This is the floor between a robot's electronics compartment and its wet outer body, whose inside measures 620 x 496 mm here; 50 are needed a year. From the robot's middle (x to the rear, y across, in mm), it lies on a tube frame whose inner faces are at x ±261.5 and y ±125, with M5 threads at (±170, ±150), (0, ±150) and (±274, ±80), lets M6 bolts through to posts at (±274, ±110), and takes the body's M5 screws from above at (±70, ±228), (-296, ±84) and (299.5, ±28). A 140 x 200 battery and two hands must pass through it, under a cover held by M4 screws at (±207, ±70) and (±70, ±119.5) that brings down 740 N of cargo in a shock, and looms pass in 30 mm grommets at (-240, ±45) and (240, 0).

Everything here is a hole in a plane, so the deck is one flat 3 mm sheet of 5052, cut by laser. Threads for body and cover are pressed-in nuts, in holes of 6.4 and 5.4 mm.

The opening is 390 × 220 mm, which leaves 125 mm for a hand in front of the battery and as much behind it. Its long edges reach only 15 mm past the frame, but its ends reach 66. If half the shock load came down on one end, 370 N × 66 mm / 330 mm³ would be 74 MPa, against a yield of about 190.

The outline is 616 × 482 mm. That leaves 2 mm to the body at the ends and 7 at the sides, where rain runs off the edge instead of standing round the cover. A slot of 110 × 11 mm at the front drains that end.

The model, in OpenSCAD:

```openscad
// Deck.

$fn = 96;

CORNERS = [[-1, -1], [1, -1], [1, 1], [-1, 1]];  // front left, rear left, rear right, front right
SIDE_R = 1800;
END_R = 900;
CORNER_R = 160;
RAIL_Y = 150;
CROSS_X = 274;
RAIL_NUTS = [-170, 0, 170];
CROSS_NUTS = [-80, 80];
CLINCH_D = 6.4;
PLATE_T = 3;
DECK_PLAN = [308, 241];
HATCH_GAP = [390, 220, 12];
UPRIGHT_Y = 110;
SIDE_BLOCK = [70, 228];
END_BLOCK = [296, 84];
REAR_BLOCK = [299.5, 28];  // a straight driver reaches it from above, past the switches in the body's rear wall
HATCH_SCREWS = [[207, 70], [70, 119.5]];
GROMMET_X = 240;
GROMMET_Y = 45;
GROMMET_D = 30;
VENT = [110, 11];  // it drains the front end, and lets the sound of a buzzer above the deck out below
VENT_X = -295;
ARC_STEPS = 32;

function four(p) = [for (s = CORNERS) [s.x * p.x, s.y * p.y]];

// Points along an arc, without its last one.
function arc(centre, r, from, to) =
    [for (i = [0 : ARC_STEPS - 1])
        let (t = from + (to - from) * i / ARC_STEPS)
        centre + r * [cos(t), sin(t)]];

// The centre of the corner arc that touches both the side arc and the end arc.
function corner_centre(a, b) =
    let (
        side = [0, b - SIDE_R],
        end = [a - END_R, 0],
        r1 = SIDE_R - CORNER_R,
        r2 = END_R - CORNER_R,
        d = norm(end - side),
        way = (end - side) / d,
        along = (r1^2 - r2^2 + d^2) / (2 * d)
    )
    side + way * along + [way.y, -way.x] * sqrt(r1^2 - along^2);

// Round holes.
module circles(d, places) {
    for (p = places) translate(p) circle(d = d);
}

// The body's outline from above.
module plan(a, b) {
    c = corner_centre(a, b);
    end = [a - END_R, 0];
    side = [0, b - SIDE_R];
    u = atan2(c.y - end.y, c.x - end.x);
    v = atan2(c.y - side.y, c.x - side.x);
    half = concat(
        arc(end, END_R, -u, u),
        arc(c, CORNER_R, u, v),
        arc(side, SIDE_R, v, 180 - v),
        arc([-c.x, c.y], CORNER_R, 180 - v, 180 - u)
    );
    polygon([for (k = [1, -1]) for (p = half) k * p]);
}

module rounded_rectangle(x, y, r) {
    offset(r = r) square([x - 2 * r, y - 2 * r], center = true);
}

module slot(length, width) {
    hull()
        for (k = SIDES) translate([0, k * (length - width) / 2]) circle(d = width);
}

SIDES = [-1, 1];
DECK_SCREWS = concat(
    [for (k = SIDES) for (x = RAIL_NUTS) [x, k * RAIL_Y]],
    [for (k = SIDES) for (y = CROSS_NUTS) [k * CROSS_X, y]]
);
HATCH_NUTS = [for (screw = HATCH_SCREWS) for (p = four(screw)) p];
END_BLOCKS = [for (s = CORNERS)
    let (block = s.x < 0 ? END_BLOCK : REAR_BLOCK)
    [s.x * block.x, s.y * block.y]];
TUB_SCREWS = concat(four(SIDE_BLOCK), END_BLOCKS);
GROMMETS = [[-GROMMET_X, -GROMMET_Y], [-GROMMET_X, GROMMET_Y], [GROMMET_X, 0]];

module deck() {
    linear_extrude(height = PLATE_T)
        difference() {
            plan(DECK_PLAN.x, DECK_PLAN.y);
            rounded_rectangle(HATCH_GAP[0], HATCH_GAP[1], HATCH_GAP[2]);
            circles(6, DECK_SCREWS);
            circles(6.6, four([CROSS_X, UPRIGHT_Y]));
            circles(CLINCH_D, TUB_SCREWS);
            circles(5.4, HATCH_NUTS);
            circles(GROMMET_D, GROMMETS);
            translate([VENT_X, 0]) slot(VENT[0], VENT[1]);
        }
}

deck();
```
